This enclosure holds the mains and control parts of a cabinet air conditioner, 2,000 a year, on an upright steel panel, in a space 215 mm wide, 300 high and 90 deep. From its centre, x right and y up, it hangs on M4 studs at (-76, 92), (-76, -96), (24, -98) and (78, 2), leaves free a cord gland at (-48, -87) and earth studs at (-48, -57) and (-6, 80) that stand on the panel itself, and carries a 120 × 90 mm board at (-24, 15), a terminal strip at (2, -72), two small capacitors with ears at (68, 18) and (39, 92), and an upright 40 × 94 mm capacitor with an M8 stud at x = 62, 36 mm off the panel. Four leads enter from above, two from below and the compressor's from the right; the contents give off 5 W, and a separate lid closes the front.

A closed steel tray screens mains parts and sheds their heat without vents: 5 W over about 0.1 m² at 8 W/m²K warms it by some 6 K. It is laser-cut from 1.21 mm galvanised sheet, since nearly every hole differs in size or place, and folded to 180 × 224 × 70 mm. The large capacitor reaches 56 mm from the panel, so the depth leaves 14 mm over it.

Upper and lower walls end in 16 mm lips with pilot holes for the lid's screws. Two windows in the floor let the gland and the earth studs stand on the panel, so the earth path does not run through the box's own fixings.

The hole for the compressor's lead has two flats, 12.6 mm apart, which keep a snap-in cord grip from turning.

The model, in FreeCAD:

```python
"""Electrical box, drawn on its back: z = 0 lies on the panel and z points to the lid, so the brief's upward y is called BACK here."""

import FreeCAD as App
import Part
from FreeCAD import Vector

SHEET = 1.21
BEND_R, CORNER_GAP = 1.5, 0.3
M8_HOLE = 8.5
WIDE_HOLE, PILOT = 5, 3.2  # clearance across bends, and pilot, for ST4.2 screws and M4 studs
STANDOFF_D = 4.2
BOX_W = 180
BOX_H = 224
BOX_D = 70
BOX_LIP = 16
BOX_STUDS = [(-76, 92), (-76, -96), (24, -98), (78, 2)]
LID_SCREWS = [(s * 60, u * (BOX_H / 2 + 9)) for s in (-1, 1) for u in (-1, 1)]
FAN_EARTH_AT = (-6, 80)
BOX_WINDOWS = [((-48, -73), 34, 60), (FAN_EARTH_AT, 34, 22)]  # gland and earth studs stand on the panel itself
FAN_GLAND_HOLE = 12.2
POWER_AT, POWER_W, POWER_H, POWER_EDGE, POWER_MIDDLE = (-24, 15), 120, 90, 5, 18
POWER_HOLES = [(x, u * (POWER_H / 2 - POWER_EDGE)) for x in (POWER_EDGE - POWER_W / 2, POWER_MIDDLE, POWER_W / 2 - POWER_EDGE) for u in (-1, 1)]
TERMINAL_AT = (2, -72)
POLES = 3
POLE_PITCH = 10
TERMINAL_HOLES = [(s * (POLES / 2 - 1) * POLE_PITCH, 0) for s in (-1, 1)]
RUN_CAP_X = 62
RUN_CAP_OUT = 36
ROOM_CAP = dict(at=(68, 18), turn=-90, size=(47, 34, 20))
INSIDE_CAP = dict(at=(39, 92), turn=180, size=(37, 28, 17))
GROMMET_HOLE = 14
GROMMET_D = 17
GROMMET_OUT = 48
TOP_GROMMETS, TOP_GLANDS, BOTTOM_GROMMETS = {"Probe": -70, "Pressure switch": -48}, {"Room fan": -24, "Inside fan": 12.5}, {"Display": -70, "Cover earth": -24}
RELIEF_Y = 34
RELIEF_FLATS = 12.6
UP, BACK, FRONT = Vector(0, 0, 1), Vector(0, 1, 0), Vector(0, -1, 0)


def folded(placement, points, t, radius=BEND_R):
    """Section of a bent sheet. The points run along one face, with the metal on their left."""
    points = [Vector(u, v, 0) for u, v in points]
    ways = [(b - a).normalize() for a, b in zip(points, points[1:])]
    lefts = [Vector(-w.y, w.x, 0) for w in ways]
    edges = []
    for face in (0, t):
        here = points[0] + lefts[0] * face
        for corner, a, b in zip(points[1:], lefts, lefts[1:]):
            to_centre = radius + t if a.cross(b).z > 0 else -radius
            centre, r = corner + (a + b) * (to_centre / (1 + a.dot(b))), face - to_centre
            edges.append(Part.makeLine(here, centre + a * r))
            here = centre + b * r
            edges.append(Part.Arc(centre + a * r, centre + (a + b).normalize() * r, here).toShape())
        edges.append(Part.makeLine(here, points[-1] + lefts[-1] * face))
    for k in (0, -1):
        edges.append(Part.makeLine(points[k], points[k] + lefts[k] * t))
    section = Part.Face(Part.Wire(Part.sortEdges(edges)[0]))
    section.Placement = placement
    return section


def cylinders(points, d, length, way=UP):
    return [Part.makeCylinder(d / 2, length, Vector(*p), way) for p in points]


def oblong(at, w, h, z, length, r=0):
    """An upright block centred on a point, with its corners rounded if r is given."""
    block = Part.makeBox(w, h, length, Vector(at[0] - w / 2, at[1] - h / 2, z))
    if r:
        block = block.makeFillet(r, [e for e in block.Edges if e.BoundBox.ZLength > length / 2])
    return block


def grip_hole(y, z, length):
    """The hole with two flats that a split cord grip snaps into."""
    hole = Part.makeCylinder(GROMMET_HOLE / 2, length, Vector(0, y, z), Vector(1, 0, 0))
    return hole.common(Part.makeBox(length, RELIEF_FLATS, GROMMET_D, Vector(0, y - RELIEF_FLATS / 2, z - GROMMET_D / 2)))


def shifted(points, x, y):
    return [(u + x, v + y) for u, v in points]


POWER_POSTS, TERMINAL_POSTS = shifted(POWER_HOLES, *POWER_AT), shifted(TERMINAL_HOLES, *TERMINAL_AT)


def make_tray(w, d, h, t, lip=0):
    """A floor on z = 0 with four walls that nearly meet at the corners; the two along x may end in an outward lip."""
    x, y, relief = w / 2, d / 2, BEND_R + 1.5 * t
    walls = [(-y, h), (-y, 0), (y, 0), (y, h)]
    if lip:
        walls = [(-y - lip, h - t), (-y, h - t), (-y, 0), (y, 0), (y, h - t), (y + lip, h - t)]
    on_xz = App.Placement(Vector(0, y - relief, 0), App.Rotation(Vector(1, 0, 0), 90))
    on_yz = App.Placement(Vector(relief - x, 0, 0), App.Rotation(Vector(1, 1, 1), 120))
    across = folded(on_xz, [(-x, h), (-x, 0), (x, 0), (x, h)], t).extrude(Vector(0, 2 * relief - d, 0))
    along = folded(on_yz, walls, t).extrude(Vector(w - 2 * relief, 0, 0))
    short = 2 * (t + CORNER_GAP)
    sides = [oblong((s * (x - t / 2), 0), t, d - short, relief, h - relief) for s in (-1, 1)]
    sides += [oblong((0, s * (y - t / 2)), w - short, t, relief, h - relief * (2 if lip else 1)) for s in (-1, 1)]
    return across.multiFuse([along] + sides).removeSplitter()


box = make_tray(BOX_W, BOX_H, BOX_D, SHEET, BOX_LIP)

holes = []
for points, d in ((BOX_STUDS, WIDE_HOLE), (POWER_POSTS + TERMINAL_POSTS, STANDOFF_D), ([ROOM_CAP["at"], INSIDE_CAP["at"]], 4)):
    holes += cylinders([(x, y, 0) for x, y in points], d, SHEET)
for at, w, h in BOX_WINDOWS:
    holes.append(oblong(at, w, h, 0, SHEET, 5))
holes += cylinders([(x, y, BOX_D - SHEET) for x, y in LID_SCREWS], PILOT, SHEET)
holes += cylinders([(x, 0, GROMMET_OUT) for x in TOP_GROMMETS.values()], GROMMET_HOLE, BOX_H, BACK)
holes += cylinders([(x, 0, GROMMET_OUT) for x in TOP_GLANDS.values()], FAN_GLAND_HOLE, BOX_H, BACK)
holes += cylinders([(x, 0, GROMMET_OUT) for x in BOTTOM_GROMMETS.values()], GROMMET_HOLE, BOX_H, FRONT)
holes += cylinders([(RUN_CAP_X, 0, RUN_CAP_OUT)], M8_HOLE, BOX_H, FRONT)
holes.append(grip_hole(RELIEF_Y, GROMMET_OUT, BOX_W))

result = box.cut(holes)
Part.show(result)
```
